Needed: the clockwise propeller, seen from above, for a toy quadcopter. Each aircraft has two, so 200,000 a year.

It sits on a plastic drive sleeve. Take the sleeve's shoulder, 4.2 mm across, as z = 0. Above it stands a peg 3.2 mm wide at the foot, 3.06 mm near the tip and 7 mm long. A 1.1 mm cross hole in the peg at z 3.0 takes a 1.4 x 5 tapping screw with a head 2.7 mm wide. Users change propellers with that one screw.

It has to lift 50 g from 5.5 mN·m at 5,500 rpm, and survive 8.2 mN·m when something blocks it. The motor hump below reaches z -1.0 out to 19 mm from the axis. A guard rim begins 75 mm from the axis. Blades will hit curtains, grass and fingers.

At 5,500 rpm and 5.5 mN·m the shaft delivers 3.2 W for 50 g of lift. A large disc makes the most of that, so I take 136 mm, which leaves about 7 mm to the guard rim.

PP suits blades that hit things, because it bends instead of splintering. A 0.9 g blade centred 32 mm out pulls with 0.0009 × 0.032 × 576² = 9.6 N, only about 1 MPa at its neck.

There are two blades, about 18 mm wide near the hub and 11 mm at the tip. Their pitch falls from 20° at half radius to about 14° at the tip, because the outer blade moves faster. The edges are 0.7 mm thick, which fills in the mould and is kinder to fingers. The tip corners are rounded to 3 mm.

The hub is 8 mm across with a tapered bore that slips over the peg. The screw's head sits in a well, and its shank passes right through the peg, so it carries both torque and lift.

The part in build123d (millimetres):

```python
"""Propeller CW."""

import functools
import math
from build123d import *

DRAFT = 0.6
SCREW_L = 5
CLEAR_D = 1.6
WELL_D = 3.1
CROSS_SCREW_Z, CROSS_SCREW_SEAT = 3, 2.7
PROP_D = 136
HUB_D, HUB_H, HUB_BORE, HUB_BORE_DEPTH, BLADE_Z = 8, 13, 3.3, 10.5, 6.5
BLADE_PLAN = [(2.6, 2.8), (12, 5.4), (PROP_D / 2, 4.1), (PROP_D / 2, -6.7), (14.5, -13), (2.6, -2.8)]
BLADE_ROWS = [(2.4, 6.5, -15, 25, 1.7), (35, 5.5, -11.2, 20, 1.2), (70, 4.6, -7, 14, 0.9)]  # radius, leading and trailing edge, pitch, thickness
BLADE_LAND, BLADE_CAMBER, TIP_R = 0.7, 0.05, 3


def peg(at, d, z0, z1, draft=DRAFT, mode=Mode.ADD):
    """A round boss, d across at z0."""
    end = d - 2 * abs(z1 - z0) * math.tan(math.radians(draft))
    with Locations((*at, (z0 + z1) / 2)):
        if draft:
            Cone(*((d / 2, end / 2) if z1 > z0 else (end / 2, d / 2)), abs(z1 - z0), mode=mode)
        else:
            Cylinder(d / 2, abs(z1 - z0), mode=mode)


bore = functools.partial(peg, mode=Mode.SUBTRACT)


def blade_line(row, face):
    """Three points on the blade's upper (1), middle (0) or lower (-1) face."""
    _, leading, trailing, pitch, thickness = row
    rise = math.tan(math.radians(pitch))
    stations = ((leading, face * BLADE_LAND / 2), ((leading + trailing) / 2, BLADE_CAMBER * (leading - trailing) + face * thickness / 2), (trailing, face * BLADE_LAND / 2))
    return [(y, BLADE_Z - 0.7 + y * rise + lift) for y, lift in stations]


def cross_hole(reach, mode=Mode.ADD):
    """The way of the cross screw through the hub, with the well for its head out to y = reach."""
    for d, start in ((CLEAR_D, CROSS_SCREW_SEAT - SCREW_L - 0.5), (WELL_D - 0.1, CROSS_SCREW_SEAT)):
        with Locations((0, (start + reach) / 2, CROSS_SCREW_Z)):
            Cylinder(d / 2, reach - start, rotation=(90, 0, 0), mode=mode)


def make_propeller_ccw():
    """It turns anticlockwise from above. Its hub stands on z = 0, and the cross screw enters from +y."""
    with BuildPart() as blade:
        for row in BLADE_ROWS:
            with BuildSketch(Plane.YZ.offset(row[0])):
                with BuildLine():
                    back, belly = ThreePointArc(*blade_line(row, 1)), ThreePointArc(*blade_line(row, -1)[::-1])
                    Line(back @ 1, belly @ 0)
                    Line(belly @ 1, back @ 0)
                make_face()
        loft()
        with BuildSketch() as plan:
            Polygon(*BLADE_PLAN[::-1], align=None)
            fillet(plan.vertices().group_by(Axis.X)[-1], TIP_R)
        extrude(amount=2 * HUB_H, both=True, mode=Mode.INTERSECT)
    with BuildPart() as prop:
        with BuildSketch(Plane.XZ):
            with BuildLine():
                Polyline((0, HUB_H), (0, 0), (HUB_D / 2 - 0.4, 0), (HUB_D / 2, BLADE_Z), (HUB_D / 2 - 0.15, HUB_H - 4))
                TangentArc((HUB_D / 2 - 0.15, HUB_H - 4), (0, HUB_H), tangent=(-0.06, 1))
            make_face()
        revolve(axis=Axis.Z)
        with PolarLocations(0, 2):
            add(blade.part)
        bore((0, 0), HUB_BORE + 0.1, 0, HUB_BORE_DEPTH)
        bore((0, 0), HUB_BORE + 0.7, 0, 0.4, 40)
        cross_hole(HUB_D, Mode.SUBTRACT)
    return prop.part


result = mirror(make_propeller_ccw(), Plane.YZ)
```
